A gearmotor must be held in line with the worm shaft it drives, with room for a coupling between them. Heights are from the floor of the recess that the carrier sits in; this is 66.06 mm across and 4 mm deep, with four M4 holes on a 56 mm circle. The motor's face is at 29 mm. It has a 25 mm pilot, 2 mm high, and four M4 holes on a 35 mm circle, turned 45 degrees from the recess's. The coupling, 18 mm across, spins from 1.5 to 26 mm. A worm bearing of 30 mm outside diameter ends at the recess's floor and pushes on the carrier with up to 2.1 kN; motor torque reaches 3.3 N m. A gasket covers everything outside 56 mm diameter at the 4 mm level, and a cover of 54 mm bore stands above it. The space is dry; make 600 a year.

One turned aluminium piece does the spacing and the centring. A 66 mm disc, 4 mm thick, fills the recess, and a 45 mm hub rises from it to the motor's face, 4.5 mm clear of the cover all round.

A single 25.05 mm bore runs right through. It centres the motor's pilot, leaves 3.5 mm round the coupling, and is smaller than the bearing, so the face around it holds the outer ring. About 170 mm² bears there: 2,100/170 = 12 MPa, easy for 6061-T6.

The motor screws come from the back, since the motor covers the front. Their heads sink 4.4 mm, clear of the bearing, and M4 x 30 screws then reach 5.4 mm into the motor. The four screws that hold the disc are countersunk, because the gasket has to lie flat over them.

The part in build123d (millimetres):

```python
"""Motor plate. The recess's floor is at z = 73, and z runs toward the motor."""

import math
from collections import namedtuple
from build123d import *

MOUNT_FACE = 77
BEARING_W = 9
FRONT_BEARING = 64
PLATE_D = 66
PLATE_HUB = 45
PLATE_PCD = 56
PLATE_CBORE = 7.6
PLATE_CBORE_DEPTH = 4.4
MOTOR_FACE = 102
MOTOR_PILOT = 25
MOTOR_PCD = 35
TUNNEL_FRONT = FRONT_BEARING + BEARING_W
DOWN = (Align.CENTER, Align.CENTER, Align.MAX)
C = namedtuple("C", "size")  # a chamfer at a corner of an outline
R = namedtuple("R", "size")  # a radius at a corner of an outline


def sin(degrees):
    return math.sin(math.radians(degrees))


def cos(degrees):
    return math.cos(math.radians(degrees))


def tan(degrees):
    return math.tan(math.radians(degrees))


def polar(r, degrees):
    return r * cos(degrees), r * sin(degrees)


def trace(corners):
    """A closed outline as (x, y, r): r is the radius of the arc that ends there, positive to the left, 0 for a line."""
    path = []
    for before, here, after in zip(corners[-1:] + corners[:-1], corners, corners[1:] + corners[:1]):
        p = Vector(*here[:2])
        if len(here) == 2:
            path.append((p.X, p.Y, 0))
            continue
        come, go = (p - Vector(*before[:2])).normalized(), (Vector(*after[:2]) - p).normalized()
        size, is_round = here[2].size, isinstance(here[2], R)
        leg = size * tan(come.get_angle(go) / 2) if is_round else size
        a, b = p - come * leg, p + go * leg
        path += [(a.X, a.Y, 0), (b.X, b.Y, math.copysign(size, come.cross(go).Z) if is_round else 0)]
    return path


def outline(corners, plane=Plane.XY):
    """A sketch through corners (x, y), each with its chamfer or radius."""
    path = trace(corners)
    with BuildSketch(plane) as sketch:
        with BuildLine():
            for a, b in zip(path[-1:] + path[:-1], path):
                if b[2]:
                    RadiusArc(a[:2], b[:2], -b[2])
                elif math.dist(a[:2], b[:2]) > 1e-6:
                    Line(a[:2], b[:2])
        make_face()
    return sketch.sketch


def radii(corners):
    return [(c[0] / 2, *c[1:]) for c in corners]


def section(corners):
    """The half section of a turned piece, through corners (diameter, z)."""
    return outline(radii(corners), Plane.XZ)


def bolt_circle(pcd, first=45):
    return [polar(pcd / 2, first + 90 * k) for k in range(4)]


def facing(origin, way):
    """A place whose z axis points out of the work."""
    return Location(Plane(origin, z_dir=way))


MOTOR_PLATE = [(MOTOR_PILOT + 0.05, TUNNEL_FRONT, C(0.3)), (PLATE_D, TUNNEL_FRONT, C(0.5)), (PLATE_D, MOUNT_FACE), (PLATE_HUB, MOUNT_FACE),
               (PLATE_HUB, MOTOR_FACE, C(0.5)), (MOTOR_PILOT + 0.05, MOTOR_FACE, C(0.4))]
SINK = {3: 6.72, 4: 8.96}  # ISO 10642 heads

with BuildPart() as plate:
    revolve(section(MOTOR_PLATE), Axis.Z)
    with Locations(*[facing((*at, TUNNEL_FRONT), (0, 0, -1)) for at in bolt_circle(MOTOR_PCD)]):
        CounterBoreHole(4.5 / 2, PLATE_CBORE / 2, PLATE_CBORE_DEPTH)
    with BuildSketch(Plane.XY.offset(TUNNEL_FRONT)):
        with Locations(*bolt_circle(PLATE_PCD, 0)):
            Circle(4.5 / 2)
    extrude(amount=MOUNT_FACE - TUNNEL_FRONT, mode=Mode.SUBTRACT)
    with Locations(*[(*at, MOUNT_FACE) for at in bolt_circle(PLATE_PCD, 0)]):
        Cone(0, SINK[4] / 2, SINK[4] / 2, align=DOWN, mode=Mode.SUBTRACT)

result = plate.part
```
